We need the driven pulley for the wrist-bending axis of a welding robot. The belt has round teeth of 4.5 mm pitch, is 6 mm wide, and comes from a 16-tooth pulley; the ratio must be 1.375. That pulley's flange already stops the belt from running inward, toward the bearings.

All z along the shaft: the outer bearing's face is at 16, and only its inner ring, up to 13.8 mm diameter, may be touched. A fixed collar of 30 mm diameter also ends at 16. The 8 mm shaft ends at 23.5, with an M3 thread in its end and a 2 x 2 x 6 key centred at 20, which stands 0.8 mm proud. An 11 x 1 washer and an M3 cap screw go on the end. The belt's middle is at 22.5. A cover's ceiling is at 29.

Peak torque is 1.3 N m, speed 3,400 rpm, dry. Make 400 a year.

The ratio gives 16 × 1.375 = 22 teeth, and a tip diameter of 30.8 mm. At this speed a light pulley helps the motor, so I ask whether aluminium stands the key. The key's side presses with 1.3 / 0.004 = 325 N on about 0.8 × 4 mm, roughly 100 MPa, which 6061-T6 takes.

The pulley is turned together with its flange; the grooves are milled and the keyway is broached. There is one flange only, on the outer side and 2.5 mm above the teeth, as the other pulley guards the inner side. The toothed part is 8.5 mm wide for the 6 mm belt.

A short hub of 13.6 mm diameter touches the bearing's inner ring alone and keeps the teeth 2 mm off the collar. The hub ends at 23.8, 0.3 mm beyond the shaft, so that the washer clamps it. Washer and screw lie in a 15.6 mm recess; on top of the flange they would reach 31.7 and hit the cover.

The part in build123d (millimetres):

```python
"""B pulley."""

import math
from build123d import *

def rounded(*corners):
    """The circles (u, v, radius) in the corners (u, v, radius) of a polygon, counter-clockwise; hollow corners get a negative radius."""
    if sum(a[0] * b[1] - b[0] * a[1] for a, b in zip(corners, corners[1:] + corners[:1])) < 0:
        corners = corners[::-1]
    circles = []
    for before, here, after in zip(corners[-1:] + corners[:-1], corners, corners[1:] + corners[:1]):
        point = Vector(*here[:2])
        a, b = (Vector(*before[:2]) - point).normalized(), (Vector(*after[:2]) - point).normalized()
        centre = point + (a + b).normalized() * (here[2] / math.sin(math.acos(a.dot(b)) / 2))
        circles.append((centre.X, centre.Y, math.copysign(here[2], b.cross(a).Z)))
    return circles


def oblong(u0, u1, v0, v1, r):
    return rounded((u0, v0, r), (u1, v0, r), (u1, v1, r), (u0, v1, r))


def across(axis, level):
    """The sketch plane across an axis, with the two other coordinates in their order."""
    return {"X": Plane.YZ.offset(level), "Y": Plane.XZ.offset(-level), "Z": Plane.XY.offset(level)}[axis]


LEAD_IN = 0.5
SMALL_SHAFT = 8
SMALL_KEY = (2, 6)
BELT_PITCH = 4.5
PULLEY_TEETH = {"motor": 16, "B": 22, "T": 44}
PULLEY_D = {name: teeth * BELT_PITCH / math.pi for name, teeth in PULLEY_TEETH.items()}
PITCH_LINE = 0.38  # of the belt, above the pulley's tips
BELT_PLANE = 20
WRIST_MOTOR_Y, INPUT_Y = {"B": -52, "T": 63.5}, {"B": -49.5, "T": 62.5}  # each motor's face, and the first bearing of its input shaft
INPUT_BEARING = (10, 22, 6)
INPUT_BEARING_GAP = 4
END_RECESS, PULLEY_WIDTH, PULLEY_FLANGE = 11.6, 8, (2.5, 1.2)  # the flange's height over the teeth, and its thickness
INPUT_END = 23.5


def tangents(circles, inset=0):
    """For each circle of an outline: its centre, its radius, and the outward directions in which the outline meets and leaves it."""
    ways = []
    for a, b in zip(circles, [*circles[1:], circles[0]]):
        ways.append(math.atan2(b[1] - a[1], b[0] - a[0]) - math.acos((a[2] - b[2]) / math.dist(a[:2], b[:2])))
    return [(Vector(u, v), r - inset, ways[k - 1], ways[k]) for k, (u, v, r) in enumerate(circles)]


def outline(circles, inset=0):
    """The face inside a band that is laid counter-clockwise round the circles (u, v, radius); a negative radius is a hollow corner."""
    spots = []
    for centre, r, enter, leave in tangents(circles, inset):
        sweep = (leave - enter) % math.tau if r > 0 else -((enter - leave) % math.tau)
        spots.append([centre + Vector(math.cos(a), math.sin(a)) * r for a in (enter, enter + sweep / 2, leave)])
    edges = []
    for (a, b, c), following in zip(spots, [*spots[1:], spots[0]]):
        if (c - a).length > 1e-4:
            edges.append(Edge.make_three_point_arc(a, b, c))
        edges.append(Edge.make_line(c, following[0]))
    return Face(Wire(edges))


def corners(profile):
    """The points (r, z) of a turned profile; a third number breaks that corner by a chamfer."""
    points = []
    for before, here, after in zip([profile[-1], *profile[:-1]], profile, [*profile[1:], profile[0]]):
        if len(here) == 2:
            points.append(here)
            continue
        for other in (before, after):
            share = here[2] / math.dist(here[:2], other[:2])
            points.append((here[0] + (other[0] - here[0]) * share, here[1] + (other[1] - here[1]) * share))
    return points


def section(profile):
    """The half section of a round piece about z."""
    return Face(Wire.make_polygon([(r, 0, z) for r, z in corners(profile)]))


def keyway_sketch(bore, width):
    """A keyway on +x, to DIN 6885."""
    return outline(oblong(0, bore / 2 + keyway_depth(width), -width / 2, width / 2, 0))


def keyway_depth(width):
    return {2: 1, 5: 2.3, 6: 2.8}[width]


END_GAP = 0.3  # a hub stands beyond its shaft, so that the end washer clamps it
INPUT_SPAN = 2 * INPUT_BEARING[2] + INPUT_BEARING_GAP
PULLEY_TIP, GROOVE_D, GROOVE_DEPTH = {name: d / 2 - PITCH_LINE for name, d in PULLEY_D.items()}, 3.175, 1.8
GROOVE_CIRCLE_R = {name: tip - GROOVE_DEPTH + GROOVE_D / 2 for name, tip in PULLEY_TIP.items()}
DRIVEN_PLANE = {axis: BELT_PLANE + abs(WRIST_MOTOR_Y[axis] - y) for axis, y in INPUT_Y.items()}
DRIVEN_TEETH_Z = {axis: (plane - PULLEY_WIDTH / 2 - 0.5, plane + PULLEY_WIDTH / 2) for axis, plane in DRIVEN_PLANE.items()}
INPUT_GRIP = INPUT_END + END_GAP


def driven_pulley(axis):
    """Its flange keeps the belt from running outward."""
    (low, high), tip, (rise, thick) = DRIVEN_TEETH_Z[axis], PULLEY_TIP[axis], PULLEY_FLANGE
    recess = END_RECESS / 2 + 2 if axis == "B" else tip - 6
    return [(SMALL_SHAFT / 2, INPUT_SPAN, 0.3), (6.8, INPUT_SPAN), (6.8, low), (tip, low), (tip, high), (tip + rise, high, 0.3), (tip + rise, high + thick),
            (recess, high + thick, LEAD_IN), (recess, INPUT_GRIP), (SMALL_SHAFT / 2, INPUT_GRIP)]


def pulley(profile, name, z0, z1):
    with BuildPart() as part:
        revolve(section(profile), Axis.Z)
        with BuildSketch(across("Z", z0)):
            with PolarLocations(GROOVE_CIRCLE_R[name], PULLEY_TEETH[name]):
                Circle(GROOVE_D / 2)
        extrude(amount=z1 - z0, mode=Mode.SUBTRACT)
        extrude(keyway_sketch(SMALL_SHAFT, SMALL_KEY[0]), 100, both=True, mode=Mode.SUBTRACT)
    return part.part


result = pulley(driven_pulley('B'), 'B', *DRIVEN_TEETH_Z['B'])
```
